Nitrogen, 1 l/min, has to enter the housing of a vacuum rotary feedthrough and keep deposits off its seal. You design the connection on the side of that housing.

The 316L housing offers a flat seat, 17 mm across, 62 mm from the unit's axis. In its centre opens the gas drilling, slanted, so its mouth is an oval of 4 x 6.5 mm. The customer's line ends in a 1/4 inch face-seal nut, 9/16-18, with a metal gasket.

The nut will be undone in service, and its torque must not twist the joint to the housing. The room round the unit ends 105 mm from the axis, so 43 mm above the seat, nut and line included.

Inside there is vacuum down to 0.001 mbar, and ammonia and hydrogen can reach the part. The whole unit may leak less than 1e-9 mbar l/s of helium. We need 200 a year.

A gasket at the housing would be one more leak path, so this fitting is welded on. It is turned and milled from 50 mm round bar in 316LN, which welds well to 316L.

The foot is 12 mm across and hollowed to 9 mm. That leaves a rim of 1.5 mm, which the weld can go right through, so no crevice stays open to the gas. The hollow also covers the drilling's 6.5 mm oval, which the neck's 4 mm bore alone would not. A 45° cone leads from one to the other.

Above the foot the neck is only 8 mm thick, and the hexagon starts 14 mm off the seat, so the torch can reach the rim. The hexagon, 16 mm across its flats, runs 7.3 mm past the neck. There it takes a second spanner, which keeps the nut's torque out of the weld.

The outer end follows the face-seal standard: 9/16-18 thread and a rounded bead, 0.4 mm high, on a 7.85 mm circle. A straight fitting with this end would be 31.5 mm high, which leaves 11.5 mm of the room for nut and line. That is too little. The nut is about 20 mm long and at most 15.7 mm of it goes over the fitting, so at least 4 mm stands above the bead. A 1/4 inch tube bent at its usual radius of 14.3 mm takes another 17.5 mm. Together that is about 22 mm, over 10 mm too much, even before the nut has room to slide back.

So the fitting is an elbow. Its hexagon and threaded end lie parallel to the unit's axis, 22 mm above the seat, and point away from the mounting flange. They overhang the weld, so on that side the torch comes in obliquely, past the thread. The foot is round, so the end is lined up with the unit before it is welded.

The fitting itself is 30 mm high. The nut, 22 mm over its corners, reaches only 33 mm above the seat, and the line leaves along the unit, 84 mm from its axis. The motor housing further back is 91 mm in radius, so before it the line must step out by 14 mm. At 98 mm from the axis, the 6.35 mm tube has almost 4 mm to spare on either side.

The model, in CadQuery:

```python
"""Purge fitting."""

from math import cos, radians, tan
import cadquery as cq

FACE_SEAL = (14.29, 1.411)  # 9/16-18 of a 1/4 inch face seal
SMALL_AF = 16
PURGE_AXIS, PURGE_NECK_BORE = 22, 4  # height of the threaded end's axis above the seat
PURGE_L, PURGE_BORE, SEAL_NOSE_D, BEAD_D, BEAD_H, BEAD_W = 27, 4.6, 12.2, 7.85, 0.4, 1.6  # face seal 1/4 male, its length from the neck's axis
PURGE_HEX, PURGE_THREAD = (-6, PURGE_L - 15.7), (PURGE_L - 13.2, PURGE_L - 4.8)
PURGE_BELL = 9  # the foot is hollow, so the weld goes right through its rim


def section(profile):
    return cq.Workplane("XZ").polyline([(d / 2, z) for d, z in profile]).close()


def hexagon(piece, across_flats):
    """Trims the piece to its hexagon."""
    prism = cq.Workplane("XY").polygon(6, across_flats / cos(radians(30))).extrude(100, both=True)
    return piece.intersect(prism)


def hex_rows(across_flats, start, end):
    """Profile of a hexagon's blank, chamfered at 30 degrees."""
    inner, outer = across_flats - 0.4, 1.2 * across_flats
    rise = (outer - inner) / 2 * tan(radians(30))
    return [(inner, start), (outer, start + rise), (outer, end - rise), (inner, end)]


PURGE_NECK = [(0, 0), (12, 0), (12, 1), (8, 3), (8, PURGE_AXIS - 5), (0, PURGE_AXIS - 5)]  # rises into the hexagon
PURGE_PASSAGE = [(0, 0), (PURGE_BELL, 0), (PURGE_NECK_BORE, (PURGE_BELL - PURGE_NECK_BORE) / 2),
                 (PURGE_NECK_BORE, PURGE_AXIS), (0, PURGE_AXIS)]
PURGE_END = [(0, PURGE_HEX[0]), *hex_rows(SMALL_AF, *PURGE_HEX),
             (SEAL_NOSE_D, PURGE_HEX[1]), (SEAL_NOSE_D, PURGE_THREAD[0]), (FACE_SEAL[0], PURGE_THREAD[0]),
             (FACE_SEAL[0], PURGE_THREAD[1] - 0.6), (SEAL_NOSE_D, PURGE_THREAD[1]), (SEAL_NOSE_D, PURGE_L - BEAD_H),
             (PURGE_BORE, PURGE_L - BEAD_H), (PURGE_BORE, -PURGE_BORE / 2), (0, -PURGE_BORE / 2)]

end = hexagon(section(PURGE_END).revolve(360, (0, 0, 0), (0, 1, 0)), SMALL_AF)

# sealing bead
foot = PURGE_L - BEAD_H
bead = (
    cq.Workplane("XZ")
    .moveTo((BEAD_D - BEAD_W) / 2, foot)
    .threePointArc((BEAD_D / 2, PURGE_L), ((BEAD_D + BEAD_W) / 2, foot))
    .close()
    .revolve(360, (0, 0, 0), (0, 1, 0))
)

# the end turns to -X, away from the mounting flange, with a flat of its hexagon down on the neck
end = end.union(bead).rotate((0, 0, 0), (0, 0, 1), 90).rotate((0, 0, 0), (0, 1, 0), -90).translate((0, 0, PURGE_AXIS))
neck = section(PURGE_NECK).revolve(360, (0, 0, 0), (0, 1, 0))
passage = section(PURGE_PASSAGE).revolve(360, (0, 0, 0), (0, 1, 0))

result = neck.union(end).cut(passage)
```
